This is the main deck of a small camera quadcopter, and everything else bolts to it. 2,000 a year. Positions are in mm from the centre, x across and y aft.

- Four motors at (±37, ±29.8), each with four M2 threads on a 9 circle, at 45 degrees to the line to the centre. Screws come from below and are 4 long; the motor's threads are 2 deep. A 3.0 collar on the shaft turns 1.05 below the mounting face.
- Control board: M2 on a 25.5 square, also 20 and 16 squares. The 25.5 board may be turned.
- Posts, M2, at (±7.9, -25.8) and (±7.9, 33.9).
- Camera plates 1.5 thick, with tabs 3.9 long at (±7.75, -31.4). Forward of y = -36.2 they reach down to the level of the deck's underside.
- A USB socket faces down near (0, 12).
- Each motor lifts 1.2 N. In a fall one motor may take 42 N.
- Propellers of 51.4 diameter blow down past the deck.
- No carbon-fibre sheet is available.

One routed plate of 3 mm glass-epoxy laminate carries all the patterns, so no joint sits at an arm root. Through 3 mm, screws 4 long would leave only 1 in the motor's thread, so the motor's designer is asked for screws 5 long, which leave 2. The plate weighs 16 g, 8 more than one of 2 mm phenolic.

The arms are 5.1 wide, to block little of the downwash. At full thrust the root sees 1.2 x 26 / 7.65 = 4 MPa. The 42 N fall sets the sheet and its thickness: the root then sees 42 x 26 / 7.65 = 143 MPa. The sheet bears about 340 along its weave and some 200 on the diagonal, so the arm holds whichever way the weave runs. In 2 mm phenolic it would break near 13 N.

Braces 5 wide join front and rear motor pads, so two arms share a sideways blow. Each pad has a 4.6 hole, which clears the turning collar by 0.8.

Turned 45 degrees, the 25.5 square keeps its screws off the arms and stands on two lobes and two tongues. The smaller squares fit in the arm roots. The rear belly window lets the USB lead in. Inside corners are rounded for the router.

CAD program (CadQuery, mm):

```python
"""Bottom plate."""

import cadquery as cq
from math import atan2, cos, degrees, radians, sin, sqrt, tan

M2_CLEAR = 2.2
PLATE_T = 3.0  # glass-epoxy laminate; the arm roots need both in a fall
THIN_T = 1.5
MOTOR_X, MOTOR_Y = 37.0, 29.8
ARM_ANGLE = degrees(atan2(MOTOR_Y, MOTOR_X))
ROTORS = [("front left", 1, -1, 88), ("front right", -1, -1, 92), ("rear right", -1, 1, -87), ("rear left", 1, 1, -89)]  # name, side, end, blade angle
ARM_W, BRACE_W, BRACE_X = 5.1, 5.0, 44.5
PAD_HALF, PAD_BEVEL, PAD_RELIEF = 7.1, 5.6, 4.6
MOTOR_PCD = 9.0  # standard 9 mm motor mount, 4 x M2
NOSE_HALF, TAIL_HALF, NOSE_Y, TAIL_Y = 10.6, 10.9, -36.0, 36.9
NOSE_NOTCH = [(0, -34.1, 0), (5.0, -34.1, 1), (6.9, NOSE_Y, 1)]
TAIL_NOTCH = [(4.9, TAIL_Y, 2.9), (4.9, 33.0, 1.4), (2.2, 31.8, 4), (0, 31.8, 0)]
LOBE_R, LOBE_TAPER, LOBE_ROOT_R = 2.5, 15, 1.8
BOARD_PITCH, SPARE_PITCHES, SPARE_D = 25.5, (16, 20), 2.2  # standard flight controller patterns
BOARD_R = BOARD_PITCH / sqrt(2)
WINDOW_HALF, WINDOW_APEX, WINDOW_SHOULDER, WINDOW_END, WINDOW_TONGUE_R = 6.2, 5.8, 11.6, 20.1, 2.3
HEX_R, HEX_CORNER_R = 4.4, 1.0
POST_X, POST_FRONT, POST_REAR = 7.9, -25.8, 33.9
POSTS = [(side * POST_X, y) for y in (POST_FRONT, POST_REAR) for side in (1, -1)]
CAMERA_W = 14.0  # standard 14 mm nano camera mount
CHEEK_X = (CAMERA_W + THIN_T) / 2
TAB_Y = -31.4
TAB_SLOT_L = 5.0
TAB_SLOT_W = 1.6


def polar(r, angle, origin=(0, 0)):
    return origin[0] + r * cos(radians(angle)), origin[1] + r * sin(radians(angle))


def meet(first, second):
    """Where two lines cross; each is a point and an angle."""
    (p, a), (q, b) = first, second
    run = ((q[0] - p[0]) * sin(radians(b)) - (q[1] - p[1]) * cos(radians(b))) / sin(radians(b - a))
    return polar(run, a, p)


def rounded(corners):
    """A closed outline through corners (x, y, radius): straight edges with a tangent arc at each corner."""
    points = [cq.Vector(x, y) for x, y, _ in corners]
    outline = cq.Workplane("XY")
    for i, (_, _, radius) in enumerate(corners):
        here = points[i]
        back = (points[i - 1] - here).normalized()
        on = (points[(i + 1) % len(points)] - here).normalized()
        half_angle = back.getAngle(on) / 2
        setback = radius / tan(half_angle)
        start, end = here + back * setback, here + on * setback
        outline = outline.lineTo(start.x, start.y) if i else outline.moveTo(start.x, start.y)
        if radius:
            middle = here + (back + on).normalized() * (radius / sin(half_angle) - radius)
            outline = outline.threePointArc((middle.x, middle.y), (end.x, end.y))
    return outline.close()


def both_sides(half):
    """Corners of one side and their mirror image; sharp corners on the middle line drop out."""
    half = [(x, y, r) for x, y, r in half if x > 0.001 or r]
    return half + [(-x, y, r) for x, y, r in half[::-1] if x > 0.001]


def other_end(corners):
    return [(x, -y, r) for x, y, r in corners[::-1]]


def pad_side(angle, distance):
    """The edge of the rear left motor pad that faces this way from the arm."""
    return polar(distance, ARM_ANGLE + angle, (MOTOR_X, MOTOR_Y)), ARM_ANGLE + angle + 90


def arm_side(way):
    return polar(way * ARM_W / 2, ARM_ANGLE + 90), ARM_ANGLE


def upright(x):
    return (x, 0), 90


def bottom_outline():
    def quarter(half_width):
        return [(*meet(upright(BRACE_X), pad_side(45, PAD_HALF)), 3), (*meet(pad_side(45, PAD_HALF), pad_side(90, PAD_BEVEL)), 2.5),
                (*meet(pad_side(90, PAD_BEVEL), pad_side(135, PAD_HALF)), 2.5), (*meet(pad_side(135, PAD_HALF), arm_side(1)), 5),
                (*meet(arm_side(1), upright(half_width)), 3)]
    return rounded(both_sides([*NOSE_NOTCH, (NOSE_HALF, NOSE_Y, 2), *other_end(quarter(NOSE_HALF)), *quarter(TAIL_HALF), (TAIL_HALF, TAIL_Y, 2.9), *TAIL_NOTCH]))


def side_window():
    lobe = polar(LOBE_R, 90 - LOBE_TAPER, (BOARD_R, 0)), -LOBE_TAPER
    rear = [(*meet(lobe, arm_side(-1)), LOBE_ROOT_R), (*meet(arm_side(-1), pad_side(225, PAD_HALF)), 5), (*meet(pad_side(225, PAD_HALF), upright(BRACE_X - BRACE_W)), 1)]
    return rounded([(*meet(lobe, ((0, 0), 0)), LOBE_R), *rear, *other_end(rear)])


def belly_window():
    tongue = polar(WINDOW_TONGUE_R, -20, (0, BOARD_R)), 70
    return rounded(both_sides([(0, WINDOW_APEX, 1.5), (WINDOW_HALF, WINDOW_SHOULDER, 2), (WINDOW_HALF, WINDOW_END, 1.6),
                               (*meet(tongue, ((0, WINDOW_END), 0)), 1.6), (*meet(tongue, upright(0)), WINDOW_TONGUE_R)]))


def motor_screws():
    return [(side * x, end * y) for _, side, end, _ in ROTORS for x, y in (polar(MOTOR_PCD / 2, ARM_ANGLE + 45 + 90 * k, (MOTOR_X, MOTOR_Y)) for k in range(4))]


plate = bottom_outline().extrude(PLATE_T)
for window in (side_window().extrude(PLATE_T), belly_window().extrude(PLATE_T)):
    for turn in (0, 180):
        plate = plate.cut(window.rotate((0, 0, 0), (0, 0, 1), turn))
plate = plate.cut(rounded([(*polar(HEX_R, 30 + 60 * k, (0, POST_FRONT)), HEX_CORNER_R) for k in range(6)]).extrude(PLATE_T))

plate = (
    plate.faces(">Z").workplane(origin=(0, 0, 0))
    .pushPoints([(CHEEK_X, TAB_Y), (-CHEEK_X, TAB_Y)]).slot2D(TAB_SLOT_L, TAB_SLOT_W, 90).cutThruAll()
    .rarray(2 * MOTOR_X, 2 * MOTOR_Y, 2, 2).hole(PAD_RELIEF)
    .pushPoints(motor_screws() + POSTS).hole(M2_CLEAR)
    .polarArray(BOARD_R, 0, 360, 4).hole(M2_CLEAR)
)
for pitch in SPARE_PITCHES:
    plate = plate.rarray(pitch, pitch, 2, 2).hole(SPARE_D)

result = plate
```
